- Carries one drawer slide on the end panel of a vanity, level with the legs' inner faces. Six per cabinet, 12,000 a year.
- Datum: middle of the space between the legs, on the slide's centre line, in the plane of the legs' inner faces; x to the front.
- Legs 388 apart.
- End panel 15 thick, its face 20 behind the datum plane.
- Slide 45 high and 350 long, its front end at x 215, over the front leg. 4 x 13 screws through 1.2 mm steel at x 178, 50 and -110.
- Next slide 160 above.
- Load: 160 N, acting 175 in front of the slide's front end with the drawer open.
- Hidden, in damp air.

With the drawer open, the front slide screw takes most of the load. Reckoned on the two outer screws, 288 apart, it sees 160 x (175 + 325) / 288 = 278 N across its axis. Solid wood holds such screws well, so the packer is beech.

It is 20 thick, which brings the slide flush with the legs, and 45 high, as high as the slide. At 387 long it goes between the legs with 0.5 to spare at each end.

The slide's pilot holes are 2.8 across and 13 deep, so the screws hold in the packer alone. Two countersunk 4 x 30 screws at x ±145, clear of the slide's, clamp it to the panel while the glue sets. They enter the panel by 10 and don't break through.

Nobody sees it, so it stays unpainted: planed, cut and bored.

The model, in CadQuery:

```python
"""Slide packer. Brings a slide flush with the legs; its face lies on z = 0."""

import cadquery as cq

DEPTH = 470
LEG = 41
EASE = 2  # radius on the long edges of legs and rails
EASY = 0.5  # on each side of what drops in between sawn or solid pieces
APRON_H = 45
RAIL_T = 20
FRONT_T = 17
BUMPER_H = 3
SPARE = 1  # a hole is this much deeper than what goes into it
PILOT = {3.5: 2.5, 4: 2.8}
CLEAR = {3.5: 4, 4: 4.5}
PACKER_SCREW = (4, 30)
CASE_SCREW = (4, 13)
PACKER_SCREWS = (-145, 145)
SLIDE_STEEL = 1.2
SLIDE_CASE_HOLES = (37, 165, 325)
IN_Y = DEPTH / 2 - LEG
FRONT_Y = FRONT_T - DEPTH / 2  # back of the fronts
CASE_FRONT = FRONT_Y + BUMPER_H


def pilot(screw, grip):
    """Diameter and depth of the pilot hole for a screw whose head stands grip over the wood."""
    return PILOT[screw[0]], round(screw[1] - grip + SPARE)


def sunk(screw):
    """A countersunk clearance hole."""
    return dict(diameter=CLEAR[screw[0]], cskDiameter=2 * screw[0], cskAngle=90)


packer = (
    cq.Workplane("XY", origin=(0, 0, -RAIL_T))
    .box(2 * (IN_Y - EASY), APRON_H, RAIL_T, centered=(True, True, False))
    .edges("|X")
    .fillet(EASE)
    .faces(">Z")
    .workplane(origin=(0, 0, 0))
    .pushPoints([(x, 0) for x in PACKER_SCREWS])
    .cskHole(**sunk(PACKER_SCREW))
    .pushPoints([(-CASE_FRONT - x, 0) for x in SLIDE_CASE_HOLES])
    .hole(*pilot(CASE_SCREW, SLIDE_STEEL))
)

result = packer
```
